Where a robot's harness leaves the steel tube on its swing axis, it needs a smooth guide. Datum: the shoulder in the iron deck below that tube; heights in mm.

- Deck: a ⌀46 hole runs from the shoulder down to −11, where the deck ends. Above the shoulder the hole is ⌀52.
- Tube: its flange closes the hole from above at +3.2; its bore is ⌀39.
- Harness: a loose, greased bundle of 15 mm. It twists up to 167° either way and hangs away sideways below the deck.
- The bundle must touch neither the tube's lower edge nor the deck's.
- The guide is put in from above before the tube, and must not drop out.
- Need: 300 a year.

The wires slide and twist on this part, so it is acetal, which is smooth and does not cut insulation. A plain round shape in these numbers is turned from bar.

The bore is 36 mm, so it stands 1.5 mm inside the tube's bore and keeps a straight bundle off the steel edge. Both mouths have 3 mm chamfers, because the harness leaves at an angle below.

The body is ⌀45.8 for an easy fit in the ⌀46 hole. It reaches 14 mm down, 3 mm past the deck, and so covers the deck's edge. A ⌀51.6 collar, 2.9 mm high, rests on the shoulder. The tube's flange traps it with 0.3 mm of play, so it needs no screws or glue.

The model, in CadQuery:

```python
"""Cable bush."""

import cadquery as cq

LEAD = 0.5  # lead-in chamfer
BORE_LEAD = 3

shaft = (
    cq.Workplane("XY", origin=(0, 0, -14))
    .circle(45.8 / 2)
    .extrude(14)
    .faces("<Z")
    .edges()
    .chamfer(LEAD)
)

flange = (
    cq.Workplane("XY")
    .circle(51.6 / 2)
    .extrude(2.9)
    .edges("%CIRCLE")
    .chamfer(LEAD)
)

result = (
    shaft.union(flange)
    .faces(">Z")
    .workplane(origin=(0, 0, 2.9))
    .hole(36)
    .edges("%CIRCLE")
    .edges(cq.selectors.RadiusNthSelector(0))
    .chamfer(BORE_LEAD)
)
```
